A gripper's two fingers slide on a rail in front of a servo. Something must hold that rail to the servo; this is the part to design. Take the output axis, on the servo's front face, as origin.

- The servo's front is 28.5 mm wide. It reaches 11.25 mm from the axis at the head and 35.25 mm at the tail.
- Four M2.5 case screws pass through the part and the servo, 11 mm each side of the axis, 8 mm toward the head and 32 mm toward the tail. Their heads are 1.4 mm high.
- The output horn, 20.5 mm across, turns in the middle.
- A crank sweeps over the screw heads, 4.8 mm above the servo's face.
- The rail stands on two M3 posts, 5.5 mm across flats, 46 mm each side of the axis.
- Pressing a fingertip on the floor puts up to 25 N on one post, along the tool.
- Dry use; 50 a year.

Every interface lies on one flat face, so a laser-cut plate does it. The crank fixes the thickness: 4.8 mm less the 1.4 mm heads leaves 3.4 mm. A 3 mm sheet of 5052-H32 keeps 0.4 mm of air under the crank.

Toward the tail the outline follows the servo's width. Toward the posts it spreads into two tapering arms that end 53 mm out. Large 20 mm radii join arms and body, which gives the plate its bell shape and avoids sharp corners where it bends.

At 27 mm from the axis an arm is about 24 mm deep. There 25 N × 19 mm on a modulus of 24 × 3² / 6 = 36 mm³ makes 13 MPa, so the sheet is stiff and lightly stressed.

A 21.5 mm hole clears the horn by 0.5 mm all round. The 2.7 mm screw holes are drilled after cutting; the plate is then tumbled and anodised.

The part in build123d (millimetres):

```python
"""Rail carrier."""

from functools import cache
from math import cos, radians, sin
from build123d import *

CLEAR = {2: 2.2, 2.2: 2.7, 2.5: 2.7, 3: 3.4, 4: 4.5, 5: 5.5}
SERVO_CORNERS = [(x, y) for x in (-8, 32) for y in (-11, 11)]
HORN_D = 20.5
CARRIER_T = 3
CARRIER_OUTLINE = [(14.25, 35.25, 2), (17, 25, 20), (27, 13, 20), (53, 6, 5), (53, -5, 4), (15, -13.5, 20)]  # half: x toward a post, y toward the servo's tail, corner radius
RAIL_POST_Y = 46
AXES = {"x": (1, 0, 0), "y": (0, 1, 0), "z": (0, 0, 1)}
CUT = Mode.SUBTRACT


def across(axis, at):
    """The sketch plane square to an axis; it carries the other two coordinates in their usual order."""
    return {"x": Plane.YZ.offset(at), "y": Plane.XZ.offset(-at), "z": Plane.XY.offset(at)}[axis]


def prism(sketch, axis, start, end, mode=Mode.ADD):
    """Extrudes a sketch along an axis, from start to end."""
    extrude(across(axis, min(start, end)) * sketch, amount=abs(end - start), dir=AXES[axis], mode=mode)


def rounds(d, points):
    with BuildSketch() as sketch:
        with Locations(*points):
            Circle(d / 2)
    return sketch.sketch


def outline(points):
    """A polygon; a third number rounds that corner."""
    with BuildSketch() as sketch:
        area = sum(a[0] * b[1] - b[0] * a[1] for a, b in zip(points, [*points[1:], points[0]]))
        Polygon(*[p[:2] for p in (points if area > 0 else points[::-1])], align=None)
        for x, y, r in (p for p in points if len(p) == 3):
            fillet(sketch.vertices().sort_by_distance((x, y, 0))[0], r)
    return sketch.sketch


def holes(axis, start, end, d, points=((0, 0),)):
    prism(rounds(d, points), axis, start, end, CUT)


def circle_of(r, count, first=0):
    return [(round(r * cos(radians(first + k * 360 / count)), 6), round(r * sin(radians(first + k * 360 / count)), 6)) for k in range(count)]


def mirrored(half):
    """A whole outline from the half that lies at positive first coordinates."""
    return [*half, *[(-u, *rest) for u, *rest in reversed(half)]]


CARRIER_BOLTS = [(y, x) for x, y in SERVO_CORNERS]


@cache
def make_rail_carrier():
    with BuildPart() as part:
        extrude(outline(mirrored(CARRIER_OUTLINE)), CARRIER_T)
        holes("z", 0, CARRIER_T, HORN_D + 1)
        holes("z", 0, CARRIER_T, CLEAR[2.5], CARRIER_BOLTS)
        holes("z", 0, CARRIER_T, CLEAR[3], circle_of(RAIL_POST_Y, 2))
    return part.part


result = make_rail_carrier()
```
